It holds a capped dye bottle while a machine rocks it ±23°, 500 times a minute. Datum: rocking axis; x along the bottle toward the mouth, front toward the user.

- Bottle: 50 × 125 mm, 0.3 kg; gripped at its ends by pads on end plate and lid. Gloved fingers must grasp it, and its label should show.
- End plate: at x −69, four M2.5 screws on a 58 mm circle.
- Mouth: at x 58; two sprung lid pins press on it in front, 28.3 mm from the centreline, 15° either side.
- Cradle behind: saddle for a 63 mm cylinder, M5 threads at x −18 and −2, driven from the front.
- Latch in front: curved for 63 mm; M3 screws at x 38, ±27°.
- Hinge block behind: 20 mm wide, flat seat 30.7 mm from the centreline, M3 at x 46, ±4 mm.
- Dye and wiping. 40 a year.

Saddle and latch set the outside at 63 mm. A 53 mm bore leaves 1.5 mm round the bottle and a 5 mm wall, enough for the M2.5 threads in its end with 1.25 mm on each side. So I start from 6061 tube, turned to 127 mm, and mill the rest.

Two scoops, above and below, cut the tube down to flats 21 mm from the centreline and open the bore, so finger and thumb close on the bottle itself. Where a scoop runs out into the bore it would leave a knife edge. I trim each opening to 87 × 36 mm, which leaves a square edge about 1.5 mm thick, and the piece is tumbled.

A 16 mm slot in front shows the label and lets the key through to the two countersunk cradle screws in the opposite wall. Behind the mouth, a shallow flat seats the hinge block.

The model, in FreeCAD:

```python
"""Canister."""

import FreeCAD as App
import Part
from FreeCAD import Vector
from math import cos, radians, sin

CAN_D, CAN_BORE, CAN_BOTTOM = 63, 53, -69
CAN_MOUTH = 58
CAN_R = CAN_D / 2
SCOOP_FLOOR, SCOOP_X, SCOOP_R = 21, (-36, 26), 14
GRIP_SIZE, GRIP_CORNER = (87, 36), 12  # the scoops' openings are trimmed square, to a land of 1.5 or more for the fingers
SIGHT_W, SIGHT_X, CAN_SCREWS_X = 16, (-32, 1), (-18, -2)
END_PCD = 58
END_THREAD = 7
FORK_W = 20
FORK_X = 41
FORK_FLAT, FORK_SCREW_X, FORK_SCREW_PITCH = -30.7, 46, 8
LATCH_SCREW_X = 38
LATCH_SCREW_ARC = 27
EDGE = 0.5
PITCH = {2.5: 0.45, 3: 0.5, 4: 0.7, 5: 0.8, 6: 1.0, 8: 1.25, 10: 1.5, 12: 1.75}
CLEAR = {2.5: 2.9, 3: 3.4, 4: 4.5, 5: 5.5, 6: 6.6, 8: 9, 12: 13}
SUNK_D = {3: 6.72, 4: 8.96, 5: 11.2}  # ISO 10642 heads
X, Y, Z = Vector(1, 0, 0), Vector(0, 1, 0), Vector(0, 0, 1)


def polar(radius, angle):
    return radius * cos(radians(angle)), radius * sin(radians(angle))


def on_tube(x, angle, radius):
    """A frame on the canister or its lid, with z outward."""
    turn = App.Rotation(X, angle)
    return App.Placement(turn.multVec(Vector(x, 0, radius)), turn)


FLIP = App.Rotation(X, 180)
END_SCREWS = [polar(END_PCD / 2, a) for a in range(45, 360, 90)]
END_SEATS = [App.Placement(Vector(CAN_BOTTOM, y, z), App.Rotation(Y, -90)) for y, z in END_SCREWS]
FORK_HOLES = (-FORK_SCREW_PITCH / 2, FORK_SCREW_PITCH / 2)


def hole(d, depth):
    """A cutter down from z = 0, standing 1 proud of the surface."""
    return Part.makeCylinder(d / 2, depth + 1, Vector(0, 0, -depth))


def blind_thread(d, depth):
    """A blind thread, drilled three pitches deeper."""
    return hole(d, depth).fuse(hole(d - PITCH[d], depth + 3 * PITCH[d]))


def sunk_hole(d, depth):
    sink = (SUNK_D[d] - CLEAR[d]) / 2
    cone = Part.makeCone(CLEAR[d] / 2, SUNK_D[d] / 2 + 1, sink + 1, Vector(0, 0, -sink))
    return hole(CLEAR[d], depth).fuse(cone)


def rounded_box(length, width, height, centre, radius, axis):
    """A centred box with its edges along the axis rounded."""
    box = Part.makeBox(length, width, height, centre - Vector(length / 2, width / 2, height / 2))
    edges = [e for e in box.Edges
             if (e.Vertexes[1].Point - e.Vertexes[0].Point).cross(axis).Length < 1e-6]
    return box.makeFillet(radius, edges)


length = CAN_MOUTH - CAN_BOTTOM
can = Part.makeCylinder(CAN_R, length, Vector(CAN_BOTTOM, 0, 0), X)
can = can.cut(Part.makeCylinder(CAN_BORE / 2, length, Vector(CAN_BOTTOM, 0, 0), X))
can = can.makeChamfer(EDGE, [e for e in can.Edges if abs(e.CenterOfMass.x - CAN_MOUTH) < 1e-4])

# the scoops above and below
for k in (-1, 1):
    centre = Vector(sum(SCOOP_X) / 2, k * (SCOOP_FLOOR + CAN_R), 0)
    can = can.cut(rounded_box(SCOOP_X[1] - SCOOP_X[0] + 2 * SCOOP_R, CAN_D, CAN_D, centre, SCOOP_R, Z))
can = can.cut(rounded_box(GRIP_SIZE[0], CAN_D, GRIP_SIZE[1], Vector(sum(SCOOP_X) / 2, 0, 0), GRIP_CORNER, Y))

# the sight slot, through which the key reaches the cradle screws
x0, x1 = SIGHT_X
r = SIGHT_W / 2
slot = Part.Wire([
    Part.LineSegment(Vector(x0, -r, 0), Vector(x1, -r, 0)).toShape(),
    Part.Arc(Vector(x1, -r, 0), Vector(x1 + r, 0, 0), Vector(x1, r, 0)).toShape(),
    Part.LineSegment(Vector(x1, r, 0), Vector(x0, r, 0)).toShape(),
    Part.Arc(Vector(x0, r, 0), Vector(x0 - r, 0, 0), Vector(x0, -r, 0)).toShape(),
])
can = can.cut(Part.Face(slot).extrude(Vector(0, 0, CAN_D)))

for x in CAN_SCREWS_X:
    can = can.cut(sunk_hole(5, CAN_R).translated(Vector(x, 0, -CAN_BORE / 2)))

can = can.cut(Part.makeBox(CAN_MOUTH, FORK_W, 2, Vector(FORK_X - 1, -FORK_W / 2, FORK_FLAT - 2)))
seats = [App.Placement(Vector(FORK_SCREW_X, y, FORK_FLAT), FLIP) for y in FORK_HOLES]
seats += [on_tube(LATCH_SCREW_X, k * LATCH_SCREW_ARC, CAN_R) for k in (-1, 1)]
for seat in seats:
    can = can.cut(hole(3, 7).transformed(seat.toMatrix()))
for seat in END_SEATS:
    can = can.cut(blind_thread(2.5, END_THREAD).transformed(seat.toMatrix()))

result = can.removeSplitter()
Part.show(result)
```
